Two toothed racks on the front of the column lift the robot's boom. They need a true face to sit on, 12 mm out from the column's 15 mm front plate, which will have moved in welding.

The racks stand end to end, each 1017.9 mm long, with eight M8 screws at 127.2 mm; the first is 63.6 mm from the rack's end. From the screw line, the rack's back is 9 mm to one side and its tooth tips 20 mm to the other. The screws reach 10 mm beyond the rack's underside.

The pinion drives with up to 12 kN along the racks and pushes them sideways with 4.4 kN. Its end runs 3 mm from the seating plane, so nothing may stand above that plane. One set a robot, 40 robots a year.

The front plate can't be trusted to be flat after welding, so the racks get a strip of their own that is machined last. It is sawn from 15 mm S355 flat bar, welded on, and milled down to 12 mm with the finished column clamped on the machine. The 3 mm takes up the distortion.

It is 2036 mm long, so one milled face carries both racks and there is no step at their joint. At 40 mm wide and centred on the screws, it supports the rack right out to the tooth tips, and leaves 11 mm behind its back.

Sixteen M8 threads go through the strip. The screws use 10 mm of them, 1.25 diameters. With one rack in mesh, eight screws share 12 kN along it and 4.4 kN sideways, together 12.8 kN, or 1.6 kN each, which their clamping carries by friction.

The model, in OpenSCAD:

```openscad
// Rack seat.

$fn = 96;

MODULE = 3;
RACK_TEETH = 108;
TOOTH_PITCH = PI * MODULE;
RACK_L = RACK_TEETH * TOOTH_PITCH;
RACK_HOLES = row(RACK_L / 8, 8, RACK_L / 2);
STRIP_T = 12;
RACK_SEAT_W = 40;
eps = 0.01;

function row(pitch, count, centre = 0) =
    [for (k = [0 : count - 1]) centre + pitch * (k - (count - 1) / 2)];

function rack_holes(count) =
    [for (start = row(RACK_L, count), x = RACK_HOLES) start - RACK_L / 2 + x];

module drill(d, z0, z1) {
    translate([0, 0, z0 - eps])
        cylinder(d = d, h = z1 - z0 + 2 * eps);
}

module seat() {
    difference() {
        translate([-RACK_L, -RACK_SEAT_W / 2, 0])
            cube([2 * RACK_L, RACK_SEAT_W, STRIP_T]);
        for (x = rack_holes(2))
            translate([x, 0, 0])
                drill(8, 0, STRIP_T);
    }
}

seat();
```
